Please design the rail that ties the lower edges of the robot's two torso shells to its frame, one on each side, 2,000 a year. Coordinates are from the robot's centre line, x to the rear; all fixings lie at one height, 305 mm above the floor.

Two columns, 19.05 mm square, stand at x = −67 and 23 with their outer faces at y = 61.5, and take M4 screws. The front shell has a post that ends at x = −122, y = 100; a 3.5 mm tapping screw enters it from behind. The back shell seats at x = 88, y = 78, and its M4 screw comes from the rear, with no hand inside to hold a nut.

A child may pull on either shell with 100 N, in the worst case all at one fixing. Keep between 260 and 340 mm height, where boards and cable ties leave room.

A single strip reaches all four fixings. It is 24 mm high, laser-cut from 4 mm S235 steel, bent outward at both ends and zinc-plated.

The web lies flat on the columns with two 4.5 mm holes. The front tab reaches out to y = 107 and has a 3.8 mm hole for the tapping screw. The rear tab ends at y = 85 and has a 5.4 mm hole for a self-clinching M4 nut, so the back shell can be screwed on from outside. This hole begins 5.8 mm from the bend, less than twice the sheet's thickness, so it is cut small and drilled to size after bending, to be round for the nut.

The ends that overhang the columns are the weak spot, and they set the sheet's thickness. A sideways pull of 100 N at the rear screw acts 63 mm beyond the column hole, which gives 6.3 N m. Only 19.5 mm of the strip is left there, and the stress is about 121 MPa against a yield of 235. The 2.28 mm sheet of the robot's decks would come to about 378 MPa; it would hold only about 62 N at one fixing, and miss the worst case by 38 N.

In the thicker sheet the clinch nut sits 1.7 mm further in, so the back shell's designer is asked for an M4 x 10 screw here instead of M4 x 8. The other screws keep their lengths: the M4 x 10 ones still reach 6 mm into the columns, and the 3.5 x 13 one 9 mm into the front shell's post.

All holes lie on the strip's middle line, so the same rail, turned over, fits the other side.

The part in build123d (millimetres):

```python
"""Belly rail, drawn for the side where y is positive. Its ends are bent out to the lower screws of both torso shells.

z = 0 is the height of the fixings, 305 above the floor.
"""

import math
from build123d import *

AXLE_X = -22
CLEAR = {3: 3.4, 3.5: 3.8, 4: 4.5, 5: 5.5}
CLINCH = {3: (4.2, 6.3, 1.5), 4: (5.4, 7.9, 2)}  # self-clinching nuts: hole, body, height
PLATE_T = 2.66
SHEET_T = 2.28
RAIL_T = 4  # SHEET_T would yield at the column hole when a child pulls at one end
CHASSIS_Z = 95
CHASSIS_TOP = CHASSIS_Z + PLATE_T
COLUMN, COLUMN_L = 19.05, 365
COLUMN_DX, COLUMN_Y = 45, 52
COLUMNS = [(AXLE_X + i * COLUMN_DX, j * COLUMN_Y) for i in (-1, 1) for j in (-1, 1)]
COLUMN_SIDE = COLUMN_Y + COLUMN / 2
BELLY_RAIL_Z = 305
DECK_Z = CHASSIS_TOP + COLUMN_L
DECK_TOP = DECK_Z + SHEET_T
FRONT_SCREWS = [(x, side * y, z) for x, y, z in ((-122, 100, BELLY_RAIL_Z), (-85, 124, DECK_Z - 14)) for side in (-1, 1)]
BACK_SCREWS = [(x, side * y, z) for x, y, z in ((88, 78, BELLY_RAIL_Z), (69, 112, DECK_TOP + 14)) for side in (-1, 1)]


def rod(radius, length, at, way, draft=0):
    """A round post or hole from a point along a direction; it widens by its draft."""
    plane = Plane(at, z_dir=way)
    if draft:
        return Solid.make_cone(radius, radius + length * math.tan(math.radians(draft)), length, plane)
    return Solid.make_cylinder(radius, length, plane)


def strip(path, thickness):
    """The section of a bent sheet along its middle line; the inside radius is one thickness."""
    points = [Vector(p) for p in path]
    ways = [(b - a).normalized() for a, b in zip(points, points[1:])]
    lefts = [Vector(-w.Y, w.X) for w in ways]
    mitres = [lefts[0], *[(a + b) / (1 + a.dot(b)) for a, b in zip(lefts, lefts[1:])], lefts[-1]]
    with BuildSketch() as section:
        Polygon(*[p - m * thickness / 2 for p, m in zip(points, mitres)], *[p + m * thickness / 2 for p, m in zip(points, mitres)][::-1], align=None)
        for k in range(1, len(points) - 1):
            turn = math.copysign(1, ways[k - 1].cross(ways[k]).Z)
            for side, radius in ((turn, thickness), (-turn, 2 * thickness)):
                fillet(section.vertices().sort_by_distance(points[k] + mitres[k] * side * thickness / 2)[0], radius)
    return section.sketch


def holes(spots, diameter, plane=Plane.XY, reach=4):
    """Holes through a sheet that lies on or near a plane."""
    return [rod(diameter / 2, 2 * reach, plane.from_local_coords((x, y, -reach)), plane.z_dir) for x, y in spots]


(front, front_y, _), (back, back_y, _), web = FRONT_SCREWS[1], BACK_SCREWS[1], COLUMN_SIDE + RAIL_T / 2
with BuildPart() as rail:
    with BuildSketch():
        add(strip([(front + RAIL_T / 2, front_y + 7), (front + RAIL_T / 2, web), (back - RAIL_T / 2, web), (back - RAIL_T / 2, back_y + 7)], RAIL_T))
    extrude(amount=12, both=True)
    add(holes([(x, 0) for x, y in COLUMNS if y > 0], CLEAR[4], Plane.XZ.offset(-web)), mode=Mode.SUBTRACT)
    add(holes([(front_y, 0)], CLEAR[3.5], Plane.YZ.offset(front), RAIL_T + 1) + holes([(back_y, 0)], CLINCH[4][0], Plane.YZ.offset(back), RAIL_T + 1), mode=Mode.SUBTRACT)

result = rail.part
```
